Four tube wells and their foam insulation need an outer shell. Measured down from the wells' rims, the housing that holds this part has an inward lip with its underside at 53.5 mm; the lip's opening is 92.5 mm square, and the space below it 98.4 mm. The part comes in from below and is bonded there before both are lowered over the core. The wells are 34 mm across, stand at (±18.75, ±22) from the centre, and must show a little above the top so that drips can be wiped away. A foam gasket 4 mm thick is stuck inside, under the top. A hand may lean on it with 100 N. It is wiped with 70% ethanol. The mould has to open without slides; 600 parts a year.

A deep box with one open end pulls straight off its core, so this is a plain two-plate moulding in PC-ABS. Walls are 2.5 mm with 1.5° of draft, and the top is 3 mm because four holes weaken it.

The holes are 35 mm, which leaves 0.5 mm round each well. Between the close wells only 2.5 mm of web remains. The top lies 2.5 mm below the rims.

The box is 88 mm square at the top and about 90.7 at the lip, so it passes the opening with 0.9 mm to spare on each side. At its foot a 98 mm flange centres in the housing and is bonded up against the lip.

A hand's 100 N pulls on that bond. The overlap is about 2.1 mm wide and 375 long, so the stress is 0.13 MPa. That is low, but only foam backs it up, so the bond must be continuous.

The part in FreeCAD (millimetres):

```python
"""Cover. It stands on z = 0, the flange's underside, 56 mm below the wells' rims; its top is up."""

import math
import FreeCAD as App
import Part
from FreeCAD import Vector

WELL_PITCH = (37.5, 44)
SKIRT_GAP = 7  # from the platform under the product up to the housing's lower edge
SKIRT = (152, 149, 15)
COLLAR_H = 31
WALL, DRAFT, ROOT_R = 2.5, 1, 0.6
COVER_W, COVER_H, COVER_R, COVER_EDGE_R, COVER_DRAFT = 88, 53.5, 4, 2, 1.5
COVER_WALL, COVER_TOP = 2.5, 3
COVER_HOLE_D = 35
FLANGE_W, FLANGE_R, FLANGE_EDGE_R = 98, 5, 0.6  # centres in the housing and is bonded under its lip
STUD_L = 28
PLATFORM_Z = STUD_L - SKIRT[2] - SKIRT_GAP  # the platform, above the tips of the screws that hold the product on it; the product's heights start at those tips
SKIRT_Z = PLATFORM_Z + SKIRT_GAP
DECK_Z = SKIRT_Z + SKIRT[2]
COVER_Z = DECK_Z + COLLAR_H - WALL - COVER_WALL


def corners(pitch):
    """Front left, front right, rear left, rear right."""
    return [(i * pitch[0] / 2, j * pitch[1] / 2) for j in (-1, 1) for i in (-1, 1)]


def cover_width(z):
    """Over the cover's drafted walls, at height z in the product, where the cover's foot is at COVER_Z."""
    return COVER_W + 2 * (COVER_Z + COVER_H - z) * math.tan(math.radians(COVER_DRAFT))


def rounded_square(width, radius, z):
    """A centred square wire with round corners, at height z."""
    h = width / 2
    c = h - radius
    m = c + radius * math.sqrt(0.5)
    edges = []
    for i in range(4):
        turn = App.Rotation(Vector(0, 0, 1), 90 * i)
        start, end, middle, following = [
            turn.multVec(Vector(x, y, z)) for x, y in ((-c, -h), (c, -h), (m, -m), (h, -c))
        ]
        edges.append(Part.LineSegment(start, end).toShape())
        edges.append(Part.Arc(end, middle, following).toShape())
    return Part.Wire(edges)


def drafted_block(width, radius, height, draft):
    """A rounded square block on z = 0 whose walls lean in by the draft angle."""
    lean = height * math.tan(math.radians(draft))
    bottom = rounded_square(width, radius, 0)
    top = rounded_square(width - 2 * lean, radius - lean, height)
    return Part.makeLoft([bottom, top], True, True)


def edges_at(shape, z):
    """The edges that lie at height z."""
    return [e for e in shape.Edges if all(abs(v.Z - z) < 1e-3 for v in e.Vertexes)]


def reach(edge):
    """How far the edge's ends lie from the middle, along x or y."""
    return max(max(abs(v.X), abs(v.Y)) for v in edge.Vertexes)


def cover_form(inset=0):
    """The cover's box as a solid; with the wall as inset, the room inside it."""
    width = cover_width(COVER_Z)
    height = COVER_H - COVER_TOP if inset else COVER_H
    form = drafted_block(width - 2 * inset, COVER_R + (width - COVER_W) / 2 - inset, height, COVER_DRAFT)
    return form.makeFillet(max(COVER_EDGE_R - inset, ROOT_R), edges_at(form, height))


flange = drafted_block(FLANGE_W, FLANGE_R, COVER_WALL, DRAFT)
cover = cover_form().fuse(flange).removeSplitter()

# the flange's rim, then the root of the walls on the flange
half_width = cover_width(COVER_Z) / 2
rim = [e for e in edges_at(cover, COVER_WALL) if reach(e) > half_width]
cover = cover.makeFillet(FLANGE_EDGE_R, rim)
root = [e for e in edges_at(cover, COVER_WALL) if reach(e) < half_width]
cover = cover.makeFillet(ROOT_R, root)

cover = cover.cut(cover_form(COVER_WALL))
for x, y in corners(WELL_PITCH):
    hole = Part.makeCylinder(COVER_HOLE_D / 2, COVER_TOP + 1, Vector(x, y, COVER_H), Vector(0, 0, -1))
    cover = cover.cut(hole)

result = cover.removeSplitter()
Part.show(result)
```
